A finger pulls this part to swing open and draw out an optical module; it is the soft-edged end of a metal handle. Datum: the handle's hinge axis, y rearward, z up, handle shut.

The handle is a U of 0.5 mm stainless strip, 19.5 mm wide outside. Its crossbar lies at z -10.25, from y -1.4 to 1.7 at the ends and from 0.2 to 3.5 at the middle. The grip must not come off it.

Pushing the module in puts 40 N rearward into a fixed lug, 6 mm wide, front face at y 4.6, z -10.6 to -8.9. Drawing it out takes 30 N, and the bare crossbar needs help with that. The nose above ends at z -8.9; below, stay above z -12.5. Width limit 23.5 mm. Case temperature up to 70 °C, flammability V-0. We need 50,000 a year.

Moulding the grip round the crossbar holds it without glue or clips, and the strip's bends key it in place. Flame-retardant PA6 meets V-0 and is tough enough for a handle.

It is 2.1 mm deep, centred on the strip, which leaves 0.8 mm of plastic above and below and a 0.3 mm gap to the nose. That full section also stiffens the crossbar: a 0.5 mm strip bends easily when pulled square to its face. At 21.6 mm wide it covers the handle's corners by 1.05 mm a side and stays inside the limit.

The rear bellies out to y 4.6, so it rests on the lug when shut. The push goes over a flat about 6 x 0.7 mm, at 40 / 4.2 = 9.5 MPa. The front edge is scooped 1.6 mm for the fingertip, and the top and bottom edges are rounded 0.7 mm.

The model, in CadQuery:

```python
"""Grip."""

import cadquery as cq

NOSE_X = 8.5
STRIP_T, BEND_R, CHEEK_GAP, BAIL_GAP = 0.5, 0.5, 0.15, 0.1
PIVOT_Z = 11.3
CHEEK_X = NOSE_X + CHEEK_GAP
BAIL_X = CHEEK_X + STRIP_T + BAIL_GAP
BAR_FRONT, BAR_REAR, BAR_BELLY = -1.4, 1.7, 3.5
GRIP_X, GRIP_H, GRIP_FRONT, GRIP_REAR, GRIP_BELLY = 10.8, 2.1, -2.3, 2.5, 4.6
GRIP_SCOOP, GRIP_SCOOP_X0, GRIP_SCOOP_X1, GRIP_SWEEP, GRIP_CORNER, GRIP_EDGE = 1.6, 2, 6.5, 8, 1.3, 0.7
BAR_Z = GRIP_H / 2 - PIVOT_Z
BAR_SCOOP = [(GRIP_SCOOP_X0, BAR_FRONT + GRIP_SCOOP), (GRIP_SCOOP_X1 + 0.5, BAR_FRONT)]
BAR_SWELL = [(GRIP_SCOOP_X1 - 2, BAR_BELLY), (GRIP_SCOOP_X1 + 1, BAR_REAR)]
BAR_SWEEP = 3


def both_sides(corners):
    """The corners of a right half, and their mirror image."""
    return [*corners, *[(-x, y) for x, y in reversed(corners)]]


def make_bail():
    """The bar of the bail, with the arms up to just above the grip."""
    top = BAR_Z + GRIP_H
    bail = (
        cq.Workplane("XZ", origin=(0, BAR_FRONT, 0))
        .polyline(both_sides([
            (BAIL_X, BAR_Z + STRIP_T / 2),
            (BAIL_X, top),
            (BAIL_X + STRIP_T, top),
            (BAIL_X + STRIP_T, BAR_Z - STRIP_T / 2),
        ]))
        .close()
        .extrude(BAR_FRONT - BAR_REAR)
    )
    bail = bail.edges("|Y").edges("<<Z[1]").fillet(BEND_R)
    bail = bail.edges("|Y").edges("<Z").fillet(BEND_R + STRIP_T)

    scoop = (
        cq.Workplane("XY", origin=(0, 0, BAR_Z))
        .polyline(both_sides(BAR_SCOOP))
        .close()
        .extrude(STRIP_T, both=True)
        .edges("|Z").edges(">Y")
        .fillet(BAR_SWEEP)
    )
    swell = (
        cq.Workplane("XY", origin=(0, 0, BAR_Z - STRIP_T / 2))
        .polyline(both_sides(BAR_SWELL))
        .close()
        .extrude(STRIP_T)
        .edges("|Z").edges(">Y")
        .fillet(BAR_SWEEP)
    )
    return bail.cut(scoop).union(swell)


hollow = True

grip = (
    cq.Workplane("XY", origin=(0, 0, BAR_Z - GRIP_H / 2))
    .polyline(both_sides([
        (GRIP_SCOOP_X0, GRIP_FRONT + GRIP_SCOOP),
        (GRIP_SCOOP_X1, GRIP_FRONT),
        (GRIP_X, GRIP_FRONT),
        (GRIP_X, GRIP_REAR),
        (GRIP_SCOOP_X1, GRIP_BELLY),
    ]))
    .close()
    .extrude(GRIP_H)
)
grip = grip.edges("|Z").edges("not(<X or >X)").fillet(GRIP_SWEEP)
grip = grip.edges("|Z").edges("<X or >X").fillet(GRIP_CORNER)
grip = grip.faces("|Z").edges().fillet(GRIP_EDGE)
if hollow:
    grip = grip.cut(make_bail())

result = grip
```
